Please design the seal between a valve's head and the soft plastic socket that it is sunk into. Without it, the suction that holds the leg on leaks away.

Take the socket's inside face as zero, going outward. The socket has a 90-degree countersink, 22.6 mm across at zero, that ends in a 19 mm hole at 1.8 mm. The valve's head has a matching cone, 21 mm across at 0.2 mm and running down to a 16 mm shank at 2.7. When the valve's nut is tight, the two cones stand 0.4 mm apart, measured square to their faces. The seal holds 0.2 bar, sits in sea and pool water against a silicone liner, and must not stand more than 0.2 mm out towards the limb. Fifty a year.

Between two cones, a conical ring seals over a broad band, here 1.8 mm wide, and a soft socket wall has no room for a groove. I make it 0.5 mm thick. In the 0.4 mm gap it is squeezed by 20%, enough to follow small errors in the soft sheet.

Silicone of 60 Shore A stands salt and pool water. A cone cut flat from sheet would have a joint that can leak, so it is pressed in a small two-part mould.

Both ends finish in short upright lips, 0.25 mm high. The mould parts there, so any flash stays off the sealing faces. The ring runs from 0.1 mm proud of the socket's face to 2.2 mm deep, past the end of the countersink. It is 22.3 mm across at the wide end. At the narrow end its 17.3 mm bore clears the shank.

The model, in FreeCAD:

```python
"""Valve gasket."""

import math
import FreeCAD as App
import Part
from FreeCAD import Vector

SINK_D = 22.6
GASKET_T = 0.5
GASKET_Z = -0.1
GASKET_END = 2.2
GASKET_LIP = 0.25


def turned(*corners):
    """A half section through corners (r, z)."""
    points = [Vector(r, 0, z) for r, z in corners]
    return Part.Face(Part.makePolygon(points + points[:1]))


def gasket_section():
    """Corners (r, z) of the cone between head and countersink: its outer side, then its inner one."""
    outer, inner, wide, narrow = SINK_D / 2, SINK_D / 2 - GASKET_T * math.sqrt(2), GASKET_Z + GASKET_LIP, GASKET_END - GASKET_LIP
    return [(outer - wide, GASKET_Z), (outer - wide, wide), (outer - GASKET_END, GASKET_END), (inner - narrow, GASKET_END), (inner - narrow, narrow), (inner - GASKET_Z, GASKET_Z)]


gasket = turned(*gasket_section()).revolve(Vector(0, 0, 0), Vector(0, 0, 1), 360)

result = gasket
Part.show(result)
```
